Design the sheet for a servo motor's permanent-magnet rotor. The rotor has ten poles and is 41 mm long; 2,500 are built a year.

- Stator bore: 40 mm. Air gap: 0.5 mm.
- Magnets: ten blocks, 8.8 × 5 × 40.5 mm and 13 g each, magnetised through the 5 mm. They are bonded in after the core is on its shaft.
- Shaft: 16.05 mm seat, with a keyway 3 mm wide whose floor lies 6.8 mm from the axis. The core is pressed on from one end.
- The stator's sheet is 0.35 mm M270-35A, and its inner disc is free for use.
- 6,800 rpm; torque 2 N·m lasting and 6.6 N·m at peak.
- Little cogging, and as much magnet flux as possible in the air gap.

The rim offers 12.3 mm a pole. If the magnets stand like spokes, each pole is fed from both sides by 2 × 8.8 = 17.6 mm of magnet, so the flux is concentrated. The sheet is stamped from the disc that falls out of the stator's bore, 117 to a rotor.

Each pocket is 5.1 mm wide, which leaves 0.05 mm a side for the bond. At 6,800 rpm a magnet pulls outward with 95 N, and two lips that reach 1.1 mm over it hold it along the whole core. The mouth between the lips, 2.8 mm, is sized for low cogging.

Only a bridge about 0.6 mm wide ties each pole to the hub. The outward pull puts only 8 MPa in it. Peak torque bends it with 34 N × 10 mm a pole, about 140 MPa, so it can stay thin and leak little flux.

The bore is 16 mm, 0.05 mm tight on the shaft, with a 2.96 mm tab for the keyway. Five half-sheared pegs, on every second pole, join the sheets.

The model, in CadQuery:

```python
"""Rotor lamination A."""

import math
import cadquery as cq

SIZES = dict(  # frames A, B, C, D
    # Stator
    sheet=(0.35, 0.5, 0.5, 0.5),
    interlock=((1.5, 0.2), (1.5, 0.3), (2, 0.3), (2.5, 0.3)),  # half-sheared pegs that join the sheets to a pack: across, high
    stator_bore=(40, 51, 66, 84),
    # Rotor
    air_gap=(0.5, 0.5, 0.7, 0.8),
    core_bore=(16, 21, 27, 36),
    core_key=((3, 1), (3, 1), (4, 1.5), (4, 1.5)),  # a tab in the bore of each sheet: wide, high
    core_hub=(1.2, 2, 3, 4),
    bridge=(0.6, 0.8, 1, 1),
    magnet_lip=(0.9, 1, 1.1, 1.1),
    lip_reach=(1.1, 1.15, 1.25, 1.2),  # over a magnet; the mouth between two lips is sized for low cogging
    magnet_depth=(8.8, 11, 14, 17),
    magnet=(5, 6, 7.5, 9),
)
PACK_FIT = 0.02
POLES = 10
KEYWAY_PLAY, KEYWAY_ROOM, GLUE = 0.04, 0.2, 0.05


def lean(depth, angle):
    return depth * math.tan(math.radians(angle))


def polar(r, angle):
    return r * math.cos(math.radians(angle)), r * math.sin(math.radians(angle))


class Frame:
    """The sizes of one frame, and those that follow from them."""

    def __init__(self, k):
        self.sheet = SIZES["sheet"][k]
        self.interlock = SIZES["interlock"][k]
        self.stator_bore = SIZES["stator_bore"][k]
        self.air_gap = SIZES["air_gap"][k]
        self.core_bore = SIZES["core_bore"][k]
        self.core_key = SIZES["core_key"][k]
        self.core_hub = SIZES["core_hub"][k]
        self.bridge = SIZES["bridge"][k]
        self.magnet_lip = SIZES["magnet_lip"][k]
        self.lip_reach = SIZES["lip_reach"][k]
        self.magnet_depth = SIZES["magnet_depth"][k]
        self.magnet = SIZES["magnet"][k]
        # rotor
        self.rotor_d = self.stator_bore - 2 * self.air_gap
        self.magnet_top = self.rotor_d / 2 - self.magnet_lip - self.magnet**2 / 4 / self.rotor_d
        self.pole_r = round(self.rotor_d / 2 - 0.45 * self.magnet_depth, 1)
        self.keyway_floor = self.core_bore / 2 - self.core_key[1] - KEYWAY_ROOM


A = Frame(0)


def magnet_slot(f):
    """One slot of the rotor, along x: flux barrier, magnet pocket and the mouth between the lips."""
    hub, foot, top = f.core_bore / 2 + f.core_hub, f.magnet_top - f.magnet_depth, f.magnet_top + GLUE
    wide, mouth = f.magnet / 2 + GLUE, f.magnet / 2 - f.lip_reach
    barrier = [(x, lean(x, 180 / POLES) - f.bridge / 2 / math.cos(math.pi / POLES) - 0.02) for x in (hub, foot)]
    half = [*barrier, (foot, wide), (top, wide), (top, mouth), (f.rotor_d / 2 + 0.5, mouth)]
    return [(x, -y) for x, y in half] + half[::-1]


def core_outline(f):
    """The bore of a rotor sheet, with the tab that runs in the shaft's keyway."""
    wide = f.core_key[0]
    tab = (
        cq.Workplane("XY")
        .center(0, f.keyway_floor + KEYWAY_ROOM + wide / 2)
        .rect(wide - KEYWAY_PLAY, wide)
        .extrude(f.sheet)
    )
    return cq.Workplane("XY").circle(f.core_bore / 2).extrude(f.sheet).cut(tab)


def rotor_interlocks(f):
    return [polar(f.pole_r, 360 / POLES * (k + 0.5)) for k in range(0, POLES, 2)]


def interlocked(f, blank, spots):
    """A sheet with a pit below and a peg above at each spot; the die presses its pegs into the pits of the next."""
    d, h = f.interlock
    pits = cq.Workplane("XY").pushPoints(spots).circle(d / 2).extrude(h)
    pegs = cq.Workplane("XY", origin=(0, 0, f.sheet)).pushPoints(spots).circle((d + PACK_FIT) / 2).extrude(h)
    return blank.cut(pits).union(pegs)


def make_rotor_lamination(f):
    blank = cq.Workplane("XY").circle(f.rotor_d / 2).extrude(f.sheet).cut(core_outline(f))
    slot = cq.Workplane("XY").polyline(magnet_slot(f)).close().extrude(f.sheet)
    for k in range(POLES):
        blank = blank.cut(slot.rotate((0, 0, 0), (0, 0, 1), 360 / POLES * k))
    return interlocked(f, blank, rotor_interlocks(f))


result = make_rotor_lamination(A)
```
